- Covers a round robot vacuum, 76 mm high. Datum: floor and centre, y rearward.
- Six chassis posts at x/y ±74.8/-119, ±139/23.2, ±90.5/111.5: tops at 60.6, 6.6 mm spigots to 67, ST2.9 x 16 screws from below.
- Chassis lip inside the rear wall: radius 151.8. The wall ends on the chassis rim, 23.5 high.
- Bumper round the front: inside radius 155.3, moves in 3.5; its flange ends at 63.6 high.
- Lid: radius 131, front edge y -43.5, 3 thick. Pins 3 x 28 at x ±62, y -48, height 73. Latch 8 x 7 x 12 at y 124.5.
- Dust bin, lifted out upward: x ±61.2, y -39.6 to 88.1.
- Button: 20 mm, y -103. Exhaust: x -29 to -70. Switch panel: x 15 to 53.
- Wheel housings reach 69 high, the fan 70. Their arches lie at x ±82 to ±113 and are highest at y 29; lower down, up to 55.5 high, the housings span x ±64.5 to ±130.5. The fan lies behind y 94.
- Fan's port to the bin: a 30.4 mm seat at x 0, height 40, that reaches forward to y 88.3.
- Bumper's two return springs: 6 mm, in open cradles on the chassis, at x ±36, y -145.5 to -128, height 62.2. Its two tongues slide round the spigots of the front posts, with their tops at 63.6.
- Main board: top at 60.6, with sockets along its sides, partly under the lid's hinges.
- It may be lifted by this part: 22 N.
- 100,000 a year.

Everything above the chassis has to find its place in this one piece, so it is injection moulded in ABS, 3 mm thick, with 1 degree of draft on the outside.

In front it shrinks to a brim of radius 151. That leaves 4.3 mm to the bumper, and 0.8 when it is pushed in. Behind, the wall runs down outside the chassis lip with 1.2 mm of play.

The lid lies in a recess whose floor is at 72.5. That floor is 3 mm thick, but 2 over the wheels and the fan: at 3 it would foul the fan and clear the wheel housings by only 0.5. A walled bay guides the bin with 0.7 mm of play. The hinge slots open downward, so the lid's pins go in from below and don't show.

Bosses meet the six spigots; lifting puts 22 / 6 = 3.7 N on each screw if they share it evenly, and more on the nearest when one edge is lifted. At the front posts, four fins find the spigot early. Eight slots, 2.8 wide, let the exhaust out.

The part in CadQuery (millimetres):

```python
"""Top shell."""

import math
import cadquery as cq

SIDES = (1, -1)  # left, right
WALL = 3  # outer shells
INNER_WALL = 2.5  # housings inside
RIB = 1.6
DRAFT = 0.6  # ribs, bosses and inner walls
SHELL_DRAFT = 1.0  # faces that are seen
SHUT_OFF = 3  # edges along which the halves of a mould shut on each other
CORNER = 1.2
SEAM = 0.2  # the gap round the lid is 0.2 more than this, and 1.2 more in front
BIG_PILOT = 2.3
HEIGHT = 76
RIM_Z = 23.5
WELLS = [(74.8, -119), (139, 23.2), (90.5, 111.5)]  # shell screws, left side
SPIGOT_D = 6.6
SPIGOT_TOP = 67
WHEEL_ROOM_X = (84.5, 110.5)
AXLE_Y = 26
FLANGE_TOP = 63.6
BUMPER_T = 2.8
RETURN_X, RETURN_Y, RETURN_Z = 36, (-145.5, -128), FLANGE_TOP - BUMPER_T / 2  # return springs
RETURN_D = 6
SHELL_R, SHELL_ROUND, SHELL_FRONT = 156, 7, 24
BRIM_R, BRIM_ROUND, BRIM_Z = 151, 4, 64  # in front the shell is a brim that lies behind the bumper
LID_R = 131
LID_FRONT = -43.5
LID_SEAT = 72.5
LID_OPEN = 100
DECK_T = 2
HINGE_X, HINGE_Y, HINGE_Z, KNUCKLE_R, KNUCKLE_W, HINGE_PIN_D, HINGE_PIN_L = 62, -48, 73, 3, 20, 3, 28  # 7.5 N on the open lid's edge tips the robot, at 0.4 of the hinge's yield
KNUCKLE_GAP = 0.5  # beside a knuckle, at the mouth of its tapered pocket
LATCH_Y, LATCH_SIZE, LATCH_SEAT = 124.5, (8, 7, 12), 71.5
BUTTON_Y = -103
BUTTON_D = 20
BUTTON_GAP = 0.5
VENT_X, VENT_PITCH, VENTS, VENT_W, VENT_Z = -32, 5, 8, 2.8, (33, 66)
PANEL_X = (15, 53)
PANEL_TOP = 50
BIN_Y = (-38, 86.5)
BIN_FLANGE = 1.6
BIN_COVER_X = 61.2
BAY_PLAY, BAY_FOOT = 0.7, 27
FAN_Y = 94
FAN_Z = 40
PORT_SEAT_D = 30.4
SCROLL_BACK = 25.6
OUTLET_X = (29, 70)


def tan(degrees):
    return math.tan(math.radians(degrees))


def pair(*points):
    """Each point on the left, then each on the right."""
    return [(side * x, *rest) for side in SIDES for x, *rest in points]


def both(body):
    return body.mirror("YZ", union=True)


def outline(*corners):
    """A flat outline through corners (x, y), or (x, y, radius) where they are rounded."""
    points = [c[:2] for c in corners]
    sketch = cq.Sketch().polygon([*points, points[0]])
    for x, y, radius in (c for c in corners if len(c) > 2 and c[2]):
        sketch = sketch.reset().vertices(cq.selectors.NearestToPointSelector((x, y, 0))).fillet(radius)
    return sketch.reset()


def oblong(x0, x1, y0, y1, radius=0):
    return outline((x0, y0, radius), (x1, y0, radius), (x1, y1, radius), (x0, y1, radius))


def slab(sketch, z0, z1):
    return cq.Workplane("XY", origin=(0, 0, z0)).placeSketch(sketch).extrude(z1 - z0)


def drafted(sketch, z0, z1, draft=DRAFT):
    """The outline at z0, extruded with draft so that it narrows toward z1."""
    return cq.Workplane("XY", origin=(0, 0, z0)).placeSketch(sketch).extrude(z1 - z0, taper=draft)


def along_x(sketch, x0, x1):
    """An outline drawn in y and z, extruded from x0 to x1."""
    return cq.Workplane("YZ", origin=(x0, 0, 0)).placeSketch(sketch).extrude(x1 - x0)


def along_y(sketch, y0, y1):
    """An outline drawn in x and z, extruded from y0 to y1."""
    return cq.Workplane("XZ", origin=(0, y0, 0)).placeSketch(sketch).extrude(y0 - y1)


def boss(x, y, z0, z1, d, draft=DRAFT):
    """A round boss, or the pin that cores a well: d at its free end z1, wider toward z0."""
    height = abs(z1 - z0)
    cone = cq.Solid.makeCone(d / 2 + height * tan(draft), d / 2, height, cq.Vector(x, y, z0), cq.Vector(0, 0, z1 - z0))
    return cq.Workplane(obj=cone)


def pilot(x, y, mouth, end, d):
    """A cored hole for a thread-forming screw: d halfway down, with draft."""
    return boss(x, y, mouth, end, d - abs(end - mouth) * tan(DRAFT))


def shell_drum(r, round_top, wall=0):
    top = HEIGHT - wall
    profile = outline((0, RIM_Z), (r - wall, RIM_Z), (r - wall - (top - RIM_Z) * tan(SHELL_DRAFT), top, round_top - wall), (0, top))
    return cq.Workplane("YZ").placeSketch(profile).revolve(360, (0, 0, 0), (0, 1, 0))


def shell_body(wall=0):
    """A drum whose front is cut back to the brim, above the bumper's flange."""
    far, end = SHELL_R + 40, SHELL_FRONT + wall
    front = along_x(outline((-far, BRIM_Z), (end, BRIM_Z), (end + 0.2, HEIGHT + 1), (-far, HEIGHT + 1)), -far, far)
    return shell_drum(SHELL_R, SHELL_ROUND, wall).cut(front.cut(shell_drum(BRIM_R + (BRIM_Z - RIM_Z) * tan(SHELL_DRAFT), BRIM_ROUND, wall)))


def bumper_way():
    """The shell has no wall in front, under its brim."""
    far = SHELL_R + 40
    return along_x(outline((-far, 0), (SHELL_FRONT + BRIM_Z * tan(SHUT_OFF), 0), (SHELL_FRONT, BRIM_Z), (-far, BRIM_Z)), -far, far)


def shell_pilot():
    """Four fins that find a spigot before the button reaches its hole, and that keep the bumper's tongue down."""
    r = SPIGOT_D / 2 + 0.1
    side = outline((r - 1, HEIGHT - 2), (r + 2.3, HEIGHT - 2), (r + 2.1, BRIM_Z), (r + 1.1, BRIM_Z), (r, SPIGOT_TOP - 1.2), (r, SPIGOT_TOP), (r - 1, SPIGOT_TOP))
    fin = along_y(side, -RIB, RIB).intersect(drafted(oblong(0, 2 * SPIGOT_D, -RIB / 2, RIB / 2), HEIGHT - 1, BRIM_Z - 1))
    return [fin.rotate((0, 0, 0), (0, 0, 1), 90 * k) for k in range(4)]


def lid_outline(by=0, front=0):
    r, y = LID_R + by, LID_FRONT - by - front
    x = math.sqrt(r**2 - y**2)
    return (
        cq.Sketch()
        .segment((-x, y), (x, y))
        .arc((x, y), (0, r), (-x, y))
        .assemble()
        .reset()
        .vertices("<Y")
        .fillet(12 + by)
        .reset()
    )


def bay(wall=0):
    by = BAY_PLAY + wall
    return drafted(oblong(-BIN_COVER_X - by, BIN_COVER_X + by, BIN_Y[0] - BIN_FLANGE - by, BIN_Y[1] + BIN_FLANGE + by, 5 + wall), LID_SEAT, BAY_FOOT)


HINGE_STOP = HINGE_Y + (KNUCKLE_R - (HEIGHT - HINGE_Z) * math.cos(math.radians(LID_OPEN))) / -math.sin(math.radians(LID_OPEN))  # the open lid leans on this edge


def hinge_pocket(wall=0):
    half = KNUCKLE_W / 2 + KNUCKLE_GAP + wall
    return drafted(oblong(HINGE_X - half, HINGE_X + half, HINGE_STOP - wall, LID_FRONT + 1.5 + wall), HEIGHT - wall / 2, HINGE_Z - KNUCKLE_R - 0.15 - wall, SHUT_OFF)


def hinge_housing():
    """The wall round a pocket, bevelled over the main board's sockets."""
    return hinge_pocket(INNER_WALL).faces("<Z").edges("<Y").chamfer(1.5)


def hinge_slots():
    """Open downward on both sides of each pocket; the knuckle rides on the pocket's floor."""
    r, half = HINGE_PIN_D / 2 + 0.1, KNUCKLE_W / 2 + KNUCKLE_GAP
    slot = outline((HINGE_Y - r - 0.1, HINGE_Z - 7), (HINGE_Y + r + 0.1, HINGE_Z - 7), (HINGE_Y + r, HINGE_Z + r, r - 0.05), (HINGE_Y - r, HINGE_Z + r, r - 0.05))
    return along_x(slot, HINGE_X - HINGE_PIN_L * 1.6, HINGE_X + HINGE_PIN_L / 2 + 0.5).cut(
        drafted(oblong(HINGE_X - half, HINGE_X + half, HINGE_Y - 5, HINGE_Y + 5), HEIGHT, BRIM_Z, SHUT_OFF)
    )


def rear_openings(y0, y1):
    """Exhaust slots, and the notch that frames the switch panel."""
    slots = [oblong(x - VENT_W / 2, x + VENT_W / 2, *VENT_Z, 1) for x in (VENT_X - k * VENT_PITCH for k in range(VENTS))]
    lean = (PANEL_TOP - RIM_Z - 2) * tan(SHUT_OFF)
    notch = outline((PANEL_X[0] + 1, RIM_Z - 1), (PANEL_X[1] - 1, RIM_Z - 1), (PANEL_X[1] - 1 - lean, PANEL_TOP - 3, 3), (PANEL_X[0] + 1 + lean, PANEL_TOP - 3, 3))
    return [along_y(sketch, y0, y1) for sketch in (*slots, notch)]


PORT_NOTCH = PORT_SEAT_D / 2 + 2


def port_notch(y0, y1):
    """The fan's port reaches the bin through the bay's rear wall."""
    top = FAN_Z + PORT_NOTCH
    foot = PORT_NOTCH + (top - BAY_FOOT + 1) * tan(SHUT_OFF)
    return along_y(outline((-foot, BAY_FOOT - 1), (foot, BAY_FOOT - 1), (PORT_NOTCH, top, 16), (-PORT_NOTCH, top, 16)), y0, y1)


under, deck, (lx, ly, lz) = HEIGHT - WALL, LID_SEAT - WALL, LATCH_SIZE
near, far, back = OUTLET_X[0] - RIB - 1, OUTLET_X[1] + RIB + 1, FAN_Y + SCROLL_BACK + 0.6

shell = (
    shell_body()
    .cut(shell_body(WALL))
    .cut(bumper_way())
    .union(slab(lid_outline(SEAM + 0.2 + INNER_WALL, 1), deck, under + 1))
    .union(bay(INNER_WALL))
)
# the edges along which the bay stands on the deck
shell = shell.edges(
    cq.selectors.BoxSelector((-BIN_COVER_X - 5, BIN_Y[0] - 7, deck - 0.5), (BIN_COVER_X + 5, BIN_Y[1] + 7, deck + 0.5), boundingbox=True)
).fillet(CORNER)

shell = shell.union(both(hinge_housing()))
for x, y in pair(*WELLS):
    shell = shell.union(boss(x, y, under + 1, SPIGOT_TOP, SPIGOT_D))
for x, y in pair(WELLS[0]):
    for fin in shell_pilot():
        shell = shell.union(fin.translate((x, y, 0)))
shell = shell.union(both(drafted(oblong(RETURN_X - 0.9, RETURN_X + 0.9, RETURN_Y[1] - 7, RETURN_Y[1] - 1), under + 0.5, RETURN_Z + RETURN_D / 2 + 0.3)))  # keep the bumper's springs in their cradles
rib = slab(oblong(LID_R - 15, BRIM_R - WALL + 0.5, -0.7, 0.7), under - 2.8, under + 0.5)
for k in range(5):  # ribs under the front deck
    shell = shell.union(rib.rotate((0, 0, 0), (0, 0, 1), 216 + 27 * k))

shell = shell.cut(slab(lid_outline(SEAM + 0.2, 1), LID_SEAT, HEIGHT)).cut(both(hinge_pocket()))
# thinner over wheel arches and fan
shell = shell.cut(both(slab(oblong(WHEEL_ROOM_X[0] - 4, WHEEL_ROOM_X[1] + 4, AXLE_Y - 12, AXLE_Y + 18, 3), deck, LID_SEAT - DECK_T)))
shell = shell.cut(slab(outline((-far, FAN_Y - 1), (15, FAN_Y - 1), (15, back), (-near, back), (-near, LID_R + 5), (-far, LID_R + 5)), deck, LID_SEAT - DECK_T))
shell = shell.cut(both(slab(oblong(RETURN_X - RETURN_D / 2 - 1, RETURN_X + RETURN_D / 2 + 1, -SHELL_R, RETURN_Y[1] - 10), BRIM_Z, RETURN_Z + RETURN_D / 2 + 0.8)))  # the springs pass under the brim

shell = shell.cut(bay()).cut(port_notch(BIN_Y[1], BIN_Y[1] + 8)).cut(both(hinge_slots()))
for opening in rear_openings(SHELL_R - 25, SHELL_R + 5):
    shell = shell.cut(opening)
shell = shell.cut(cq.Workplane("XY", origin=(0, BUTTON_Y, under - 1)).circle(BUTTON_D / 2 + BUTTON_GAP).extrude(HEIGHT - under + 1))
for x, y in pair(*WELLS):
    shell = shell.cut(pilot(x, y, SPIGOT_TOP, under + 1.2, BIG_PILOT))
shell = shell.cut(slab(oblong(-lx / 2 - 1.4, lx / 2 + 1.4, LATCH_Y - ly / 2 - 1.4, LATCH_Y + ly / 2 + 1.4), LATCH_SEAT, HEIGHT))
shell = shell.cut(slab(oblong(-lx / 2 - 0.1, lx / 2 + 0.1, LATCH_Y - ly / 2 - 0.1, LATCH_Y + ly / 2 + 0.1), deck - 3, HEIGHT))
shell = shell.edges("%CIRCLE").filter(lambda e: abs(e.radius() - BUTTON_D / 2 - BUTTON_GAP) < 0.01).chamfer(0.7)

result = shell
```
